Two upright steel plates, 5 mm thick with their inner faces 110 mm apart, carry the upper half of a serving robot, and two crosspieces tie them together and hold down the dish that forms the lowest serving level. Taking the middle between the plates and the dish's underside as datum, each plate has one 5.5 mm hole per crosspiece, 10 mm down, for an M5 × 16 screw from outside, and the 3 mm thick dish has two countersunk M3 × 10 screws per crosspiece from above, straight over the line between its plate holes and 30 mm either side of the middle. The dish carries 100 N, shared by both crosspieces, and is taken off at every service; the place is dry, and the yearly need is 800.

Strength hardly counts here: 50 N in the middle of 110 mm bends a 20 mm square bar with 1.4 N m, about 1 MPa. The threads settle the section.

The end screw sits 10 mm below the dish, so a 20 mm square puts it on the bar's centre line with 7.5 mm of metal round it. The M5 × 16 screw passes the 5 mm plate and enters 11 mm; the thread is 13 mm deep. The dish screws reach 7 mm below the dish, into M3 threads 9 mm deep. At 30 mm from the middle they stay clear of the end holes, which stop about 40 mm out.

The bar is 6061-T6, which takes threads that are used at every service. It is sawn to 110 mm, so the sawn length sets the distance of the plates. Then it is drilled and tapped in a jig and anodised. No face needs milling.

The part in CadQuery (millimetres):

```python
"""Floor beam. The origin is the bar's centre, 10 mm below the dish's underside; X runs from plate to plate, and Z points up."""

import cadquery as cq

PITCH = {2: 0.4, 3: 0.5, 4: 0.7, 5: 0.8, 6: 1, 8: 1.25, 10: 1.5, 16: 1, 19: 1}
BAR = 20
UPRIGHT_X = 45
FRAME_X = UPRIGHT_X + BAR / 2
DISH_SCREW_X = 30


def pair(pitch):
    return [(-pitch / 2, 0), (pitch / 2, 0)]


def tapped(body, plane, points, size, depth):
    """Cut blind tapped holes: the thread, and the core hole that runs on."""
    return (
        body.copyWorkplane(plane)
        .pushPoints(points)
        .hole(round(size - PITCH[size], 1), depth + 3 * PITCH[size])
        .copyWorkplane(plane)
        .pushPoints(points)
        .hole(size, depth)
    )


beam = cq.Workplane("XY").box(2 * FRAME_X, BAR, BAR)
for name, x in (("YZ", FRAME_X), ("ZY", -FRAME_X)):
    beam = tapped(beam, cq.Workplane(name, origin=(x, 0, 0)), [(0, 0)], 5, 13)
beam = tapped(beam, cq.Workplane("XY", origin=(0, 0, BAR / 2)), pair(2 * DISH_SCREW_X), 3, 9)

result = beam
```
